- Carries gas from one flowmeter block to the next, and carries the second flowmeter itself.
- Datum: midpoint between the blocks, whose vertical axes are 46.5 mm apart. Each block is a 31 mm cylinder.
- Each block has a parallel Rp1/8 port facing the other, with full thread to 6 mm from the block's axis and a 4 mm gallery behind.
- The last turn must leave both flowmeters upright, at whatever angle the threads start.
- Flow: 32 L/min of argon at 3 bar.
- Load: 150 N down on the second block's axis.
- 10,000 a year.

Upright flowmeters rule out a connector that tightens against a shoulder, because that would fix the final angle. Taper threads wedge instead, and sealant locks them wherever the fitter stops. So both ends are R1/8 with a 1:16 taper, and the 11 mm middle stays 1 mm clear of the blocks.

It is turned from 12 mm hexagon C360 brass, 30.5 mm long. The hexagon is left 5.5 mm wide at the centre of the 15.5 mm gap, which gives a spanner room.

The bore is 4 mm, like the galleries. At 32 L/min and 4 bar absolute, gas moves at about 10.6 m/s. A larger bore would thin the thread root, which carries the bending: 150 N × 31 mm on a section modulus of 63 mm³ gives 74 MPa, about a quarter of the bar's usual yield.

CAD program (CadQuery, mm):

```python
"""Link connector. Its taper threads wedge tight; the last turn brings the flowmeters upright.

The origin is the midpoint between the blocks; z runs level, from one block to the other.
"""

from math import cos, radians, tan
import cadquery as cq

PIPE_TAPER, TAPER_TIP_D = 1 / 16, 9.42
EDGE = 0.3
LEAD = 0.7
METER_X = (-58.5, -105)
BLOCK_D = 31
SIDE_TIP = 8
GALLERY_D = 4
LINK_D, LINK_AF, LINK_HEX = 11, 12, 5.5
LINK_L = METER_X[0] - METER_X[1] - 2 * SIDE_TIP
SIDE_GRIP = BLOCK_D / 2 - SIDE_TIP + EDGE
SIDE_NECK_D = TAPER_TIP_D + PIPE_TAPER * SIDE_GRIP


def hexagon(af, z0, z1, land=None):
    """Hexagon bar with its corners chamfered at 30 degrees, down to the diameter `land`."""
    inner, outer = (land or af - 0.5) / 2, 0.6 * af
    drop = (outer - inner) * tan(radians(30))
    turned = (
        cq.Workplane("XZ")
        .polyline([(0, z0), (inner, z0), (outer, z0 + drop), (outer, z1 - drop), (inner, z1), (0, z1)])
        .close()
        .revolve(360, (0, 0), (0, 1))
    )
    bar = cq.Workplane("XY", origin=(0, 0, z0)).polygon(6, af / cos(radians(30))).extrude(z1 - z0)
    return bar.intersect(turned)


half, shoulder = LINK_L / 2, LINK_L / 2 - SIDE_GRIP - LEAD

result = (
    cq.Workplane("XZ")
    .polyline([
        (0, 0),
        (LINK_D / 2, 0),
        (LINK_D / 2, shoulder - EDGE),
        (SIDE_NECK_D / 2, shoulder),
        (SIDE_NECK_D / 2, half - SIDE_GRIP),
        (TAPER_TIP_D / 2, half),
        (0, half),
    ])
    .close()
    .revolve(360, (0, 0), (0, 1))
    .faces(">Z").edges().chamfer(LEAD)
    .mirror("XY", union=True)
    .union(hexagon(LINK_AF, -LINK_HEX / 2, LINK_HEX / 2))
    .cut(cq.Workplane("XY", origin=(0, 0, -half)).circle(GALLERY_D / 2).extrude(LINK_L))
)
```
